The rear of a robot's tilting loudspeaker housing needs a removable cover that keeps rain off the driver and motor inside. The housing ends in a flat ring, 236 mm outside and 187 mm inside, with six 2.3 mm pilot holes, 8 mm deep, evenly spaced on a 218 mm circle, one of them straight above centre; the driver ends 30 mm inside that face. Seen along the horn's axis toward its mouth, a microphone lead passes through an M12 gland 64 mm above and 38 mm right of centre, and the horn's 9 mm supply lead, pulling with a few newtons, is clipped outside 30 mm above and 70 mm left; 30 are wanted a year.

At 30 a year a mould can't pay, so the cover is printed in PA12 powder and painted.

It is a disc of 236 mm, flush with the housing. The rim is 10 mm thick where the screws pass, and their heads sink 4 mm. The middle is hollowed to 4 mm, which saves powder and suits the gland's short thread.

A low spigot of 186.4 mm enters the housing's bore with 0.3 mm play all round. It centres the cover while the screws are started and rises only 3 mm, far from the driver. It doesn't seal: the cover's flat face is bedded on the ring in non-setting sealant, as rain would creep between two dry prints.

The clip's screw needs more depth than a 4 mm wall, so a 9 mm boss stands behind it, inside. Its pilot hole is 9 mm deep and ends 2 mm short of the boss's top, so no water gets in. The outer edge is rounded by 4 mm.

The part in CadQuery (millimetres):

```python
"""Horn back. The origin is on the horn's tilt axis: z points toward the mouth, x down and y left; the housing's flat ring ends at z = -86."""

import cadquery as cq

CLEAR = {3: 3.4, 4: 4.5, 5: 5.5, 6: 6.6, 8: 9.0, 10: 11.0}
TAPPING_PILOT = 2.3
LEAD_IN = 0.5
GLAND_HOLE = 12.3
NECK_D, NECK_Z, BACK_D, BACK_T, BACK_PCD = (206, 196), -78, 236, (8, 10), 218
BACK_GLAND = (-64, -38)
BACK_CLIP = (-30, 70)


def level(z):
    """Level plane that looks up: (x, y)."""
    return cq.Workplane("XY", origin=(0, 0, z))


def make_horn_back():
    face, end, hollow = NECK_Z - BACK_T[0], NECK_Z - sum(BACK_T), NECK_D[1] - 9
    spigot_r, bore_r = (hollow - 0.6) / 2, (hollow - 7) / 2
    part = (
        cq.Workplane("XZ")
        .polyline([
            (0, end), (BACK_D / 2, end), (BACK_D / 2, face), (spigot_r, face),
            (spigot_r, face + 3), (bore_r, face + 3), (bore_r, end + 4), (0, end + 4),
        ])
        .close()
        .revolve(360, (0, 0), (0, 1))
    )
    part = part.faces("<Z").edges("%CIRCLE").fillet(4)
    part = part.faces(">Z").edges(cq.selectors.RadiusNthSelector(-1)).chamfer(LEAD_IN)
    part = (
        part.faces("<Z").workplane(origin=(0, 0, end))
        .polarArray(BACK_PCD / 2, 0, 360, 6)
        .cboreHole(CLEAR[3], 6.5, 4)
    )
    part = part.cut(level(end).center(*BACK_GLAND).circle(GLAND_HOLE / 2).extrude(4))
    part = part.union(level(end + 4).center(*BACK_CLIP).circle(9 / 2).extrude(7))
    return part.cut(level(end).center(*BACK_CLIP).circle(TAPPING_PILOT / 2).extrude(9))


result = make_horn_back()
```
